The first gear of a toy's gearbox sits on the motor's knurled 2 mm steel shaft and must turn a 30-tooth acetal wheel at a third of the motor's speed. That wheel has module 0.5, a pressure angle of 20 degrees and a profile shift of -0.3; its axis is 10.1 mm from the motor's, its face runs from 0 to 2.5 mm above its underside, and the gearbox floor lies 0.5 mm below that. The motor gives 0.7 mN m at 4,000 rpm indoors, and 100,000 toys are built a year with one pinion each.

A third of the speed with a 30-tooth wheel means 10 teeth. So few teeth would be undercut at the root, so I shift the profile outward by 0.3, which lessens that and matches the wheel's -0.3. The shift also thickens the ring round the shaft: the root radius is 2.03 mm, and about 1 mm of plastic is left over the bore.

Acetal suits the speed and runs quietly with little grease. The tooth load is only 0.7 / 2.5 = 0.28 N, so grip on the shaft matters more than tooth strength.

The bore is 1.96 mm for the 2 mm shaft, and the knurl bites into it. Both ends have a lead-in, so the pinion starts straight. I make it 3.7 mm long against the wheel's 2.5 mm face. That gives the press fit more length, and lets the pinion sit a little low on the shaft and still cover the wheel.

CAD program (OpenSCAD, mm):

```openscad
// Motor pinion. z = 0 is its lower end, which stands 0.1 mm below the wheel's underside.

$fn = 96;

TIGHT = 0.08;
LEAD_IN = 0.3;
MODULE = 0.5;
PINION_Z = 10;
SHIFT = 0.3;
FACE = 2.5;
AXLE_D = 2;

STEPS = 8;  // segments between two points of a tooth's flank
eps = 0.01;

function polar(r, angle) = r * [cos(angle), sin(angle)];
function degrees(radians) = radians * 180 / PI;

// The divided difference of the points p[i] to p[j] at the parameters t.
function divided(p, t, i, j) =
    i == j ? p[i] : (divided(p, t, i + 1, j) - divided(p, t, i, j - 1)) / (t[j] - t[i]);

// A point between a and b, whose tangents are ma and mb, h apart in parameter.
function hermite(a, b, ma, mb, h, u) =
    (1 + 2 * u) * pow(1 - u, 2) * a + u * pow(1 - u, 2) * h * ma
    + u * u * (3 - 2 * u) * b + u * u * (u - 1) * h * mb;

// A smooth cubic spline through five points, spaced by their chords.
function spline(p) =
    let (
        h = [for (i = [0:3]) norm(p[i + 1] - p[i])],
        t = [0, h[0], h[0] + h[1], h[0] + h[1] + h[2], h[0] + h[1] + h[2] + h[3]],
        d = [for (i = [0:3]) (p[i + 1] - p[i]) / h[i]],
        // the end tangents are those of a cubic through the nearest four points
        first = d[0] - divided(p, t, 0, 2) * h[0]
            + divided(p, t, 0, 3) * h[0] * (h[0] + h[1]),
        last = d[3] + divided(p, t, 2, 4) * h[3]
            + divided(p, t, 1, 4) * h[3] * (h[3] + h[2]),
        // the inner tangents keep the curvature continuous
        w = [for (i = [1:3]) 2 * (h[i - 1] + h[i])],
        q = [for (i = [1:3]) 3 * (h[i] * d[i - 1] + h[i - 1] * d[i])],
        q1 = q[0] - h[1] * first,
        q3 = q[2] - h[2] * last,
        m2 = (q[1] - h[2] * q1 / w[0] - h[1] * q3 / w[2])
            / (w[1] - h[2] * h[0] / w[0] - h[1] * h[3] / w[2]),
        m = [first, (q1 - h[0] * m2) / w[0], m2, (q3 - h[3] * m2) / w[2], last]
    )
    [
        for (i = [0:3], k = [0:STEPS - 1])
            hermite(p[i], p[i + 1], m[i], m[i + 1], h[i], k / STEPS),
        p[4]
    ];

// A bore for a knurled shaft of d that is pressed in, with a lead-in at each end.
module pressed_bore(d, z0, z1, tight = TIGHT) {
    r = (d - tight) / 2;
    rotate_extrude()
        polygon([
            [0, z0 - eps], [r + 0.2, z0 - eps], [r + 0.2, z0], [r, z0 + LEAD_IN],
            [r, z1 - LEAD_IN], [r + 0.2, z1], [r + 0.2, z1 + eps], [0, z1 + eps]
        ]);
}

// Involute teeth of 20 degrees, the first along x. A wheel's tips are left long, so that a pair stays in mesh with its bores' play taken up.
module gear_outline(teeth, shift = 0, module_size = MODULE) {
    pitch = module_size * teeth / 2;
    base = pitch * cos(20);
    root = pitch - module_size * (1.25 - shift);
    tip = pitch + module_size * (1 + min(max(shift, -0.1), 0.2));

    function involute(r) = let (angle = acos(min(base / r, 1))) degrees(tan(angle)) - angle;
    function half(r) =
        degrees((PI / 2 + 2 * shift * tan(20)) / teeth - 0.01 / pitch)
        + involute(pitch) - involute(r);

    radii = [for (k = [0:4]) root + (tip - root) * k / 4];
    rising = spline([for (r = radii) polar(r, -half(r))]);
    falling = [for (i = [len(rising) - 1:-1:0]) [rising[i].x, -rising[i].y]];
    tooth = concat(rising, falling);

    polygon([
        for (k = [0:teeth - 1], p = tooth)
            let (turn = 360 * k / teeth)
            [p.x * cos(turn) - p.y * sin(turn), p.x * sin(turn) + p.y * cos(turn)]
    ]);
}

difference() {
    linear_extrude(height = FACE + 1.2)
        gear_outline(PINION_Z, SHIFT);
    pressed_bore(AXLE_D, 0, FACE + 1.2, TIGHT / 2);  // the knurl of the motor's shaft bites into it, but is drawn smooth
}
```
